- Gives a gear rack a straight, level seat on the side of a welded table frame.
- Datum: the frame's upright steel face (y = 0), the rack's underside (z = 0) and its middle (x = 0).
- Rack: 3016 mm long, 24 x 24 mm, teeth up, tooth roots at z = 19.5. Its back must lie at y = 16.5, in one plane with a guide rail's seat below.
- Rack screws: 24 M6 at 125.66 mm pitch, z = 8, reaching 8 mm past the rack's back.
- The rack's height sets the mesh, and must be repeatable when a rack is replaced.
- Load: 1280 N along the rack, and 466 N downward from the 20 degree teeth.
- The frame's face is not straight after welding.
- 160 a year.

The frame's face cannot locate a rack, so a separate bar is welded on and ground in place, together with the rail's seat. S235 flat bar suits this: it welds to the frame and is simply sawn to length. Machining it beforehand would be wasted, as welding would bend it again.

Finished, the bar is 16.5 x 25 mm and as long as the rack. It runs from 6 mm below the rack to 0.5 mm under the tooth roots. The lower ledge holds eight reamed holes at 400 mm for 4 mm pins. The pins stand out 4 mm, and the rack rests on them. They carry the downward force and return a new rack to the same height.

The M6 threads are blind, 10 mm deep, so the screws have 8 mm of grip and steel remains behind each hole.

The part in CadQuery (millimetres):

```python
"""Rack seat. The origin is the bar's middle, which lies at y = 8.25 and z = 6.5 in the brief. The drilled face, which takes the rack, looks toward -y here: turn the bar half round about z to place it as in the brief."""

import math
import cadquery as cq

PITCH = {3: 0.5, 4: 0.7, 5: 0.8, 6: 1, 8: 1.25, 10: 1.5, 20: 2.5}
CORE = {3: 2.5, 4: 3.3, 5: 4.2, 6: 5, 8: 6.8, 10: 8.5, 20: 17.5}
SEAT_T = 16.5
RACK_SEAT_H = 25
SEAT_LEDGE, DATUM_PIN, DATUM_OUT, DATUM_PINS = 6, (4, 12), 4, (8, 400)  # rail and rack lie on pins from one jig, which set the depth of the mesh
MODULE = 2
RACK_HOLE = 8
RACK_STEP = 20 * math.pi * MODULE
X_RACK_SCREWS = 24
X_RACK_Z = 798
RACK_SEAT_Z = X_RACK_Z - SEAT_LEDGE + RACK_SEAT_H / 2


def spaced(count, pitch):
    return [(k - (count - 1) / 2) * pitch for k in range(count)]


def turned(profile):
    """A round body about y from (radius, y) points."""
    return cq.Workplane("XY").polyline(profile).close().revolve(360, (0, 0, 0), (0, 1, 0))


def blind(m, length):
    """A tapped blind hole; threads are plain, at the major diameter."""
    d, depth = CORE[m], length + 2 * PITCH[m]
    return turned([(0, 0), (m / 2, 0), (m / 2, length), (d / 2, length), (d / 2, depth), (0, depth + 0.3 * d)])


def reamed(d, depth):
    return turned([(0, 0), (d / 2, 0), (d / 2, depth + 1), (0, depth + 1 + 0.3 * d)])


bar = cq.Workplane("XY").box(round(X_RACK_SCREWS * RACK_STEP), SEAT_T, RACK_SEAT_H)

screw_hole = blind(6, 10)
for x in spaced(X_RACK_SCREWS, RACK_STEP):
    bar = bar.cut(screw_hole.translate((x, -SEAT_T / 2, X_RACK_Z + RACK_HOLE - RACK_SEAT_Z)))

datum_hole = reamed(DATUM_PIN[0] - 0.03, DATUM_PIN[1] - DATUM_OUT)
for x in spaced(*DATUM_PINS):
    bar = bar.cut(datum_hole.translate((x, -SEAT_T / 2, SEAT_LEDGE - DATUM_PIN[0] / 2 - RACK_SEAT_H / 2)))

result = bar
```
